Two screened cables, 6 to 8 mm across with their screens folded back, have to be pressed on bare copper on a circuit board, side by side with their centres 11 to either side of one M3 screw. The contact must hold at least 5 N on each cable whatever torque the installer uses, and must suit two cables of different size. Along the cables there are 12 mm of board, 6.5 before the screw and 5.5 behind it; the nearest other screw is 24 away sideways, the next clamp of this kind has its screw 32 away, so each may reach less than 16 to either side, and a cover lies 31 above the board. At eight to a panel, 160,000 are used a year.

If the screw pressed the cables itself, its torque would set the force. So the clamp has a flat foot that is drawn tight on the board, and a separate spring on each side for each cable.

An 8 mm cable lifts its spring by about 2.9. A plain arm from the foot to the cable, 6.8 long, would need 1.5 x 190,000 x 0.3 x 2.9 / 6.8² = over 5,000 MPa. Each spring therefore first climbs to 11, loops over and comes down on the cable, which makes it several times longer. I estimate 6 N on the smallest cable and 20 N on the largest, at 1,200 MPa; that is close to what the steel bears and must be tested.

The material is stainless spring steel 301, 0.3 thick, cut from strip 10 wide and formed on a multi-slide with radii of 1.2. The ends turn down outside the cables. The loops stand far enough apart for a screwdriver.

The model, in OpenSCAD:

```openscad
// Screen clamp.

$fn = 96;

SCREW_HOLE = 3.4;
CLAMP_T = 0.3;
CLAMP_W = 10;
CLAMP_R = 1.2;
CLAMP_HALF = [[4.2, CLAMP_T / 2], [4.8, 11], [7.6, 11], [8.7, 5.6], [13.6, 4.8], [15.2, 2.8]];

function reversed(list) = [for (i = [len(list) - 1 : -1 : 0]) list[i]];

// Corners on both sides of x = 0, from those on the right.
function symmetric(half) = concat([for (p = reversed(half)) [-p.x, p.y]], half);

function unit(v) = v / norm(v);
function left(d) = [-d.y, d.x];

// Arc around the corner b between a and c, at a distance aside to the left of the line.
function bend(a, b, c, aside, middle_radius) =
    let (
        d = unit(b - a),
        e = unit(c - b),
        turn = atan2(cross(d, e), d * e),
        setback = middle_radius * tan(abs(turn) / 2),
        r = sign(turn) * middle_radius,
        centre = b - d * setback + left(d) * r,
        heading = atan2(d.y, d.x),
        steps = ceil(abs(turn) / 360 * $fn)
    )
    [for (i = [0 : steps])
        let (h = heading + turn * i / steps)
        centre + [-sin(h), cos(h)] * (aside - r)];

// One side of the sheet, from the start of the line to its end.
function side(line, aside, middle_radius) =
    let (n = len(line))
    [
        line[0] + left(unit(line[1] - line[0])) * aside,
        for (i = [1 : n - 2])
            each bend(line[i - 1], line[i], line[i + 1], aside, middle_radius),
        line[n - 1] + left(unit(line[n - 1] - line[n - 2])) * aside
    ];

// The section of a sheet folded along a middle line, with this inside radius.
module folded(line, thickness, radius) {
    middle_radius = radius + thickness / 2;
    // Along the left side of the line, then back along the other side
    polygon(concat(
        side(line, thickness / 2, middle_radius),
        reversed(side(line, -thickness / 2, middle_radius))
    ));
}

module clamp() {
    difference() {
        rotate([90, 0, 0])
            linear_extrude(CLAMP_W, center = true)
                folded(symmetric(CLAMP_HALF), CLAMP_T, CLAMP_R);
        cylinder(d = SCREW_HOLE, h = 4 * CLAMP_T, center = true);
    }
}

clamp();
```
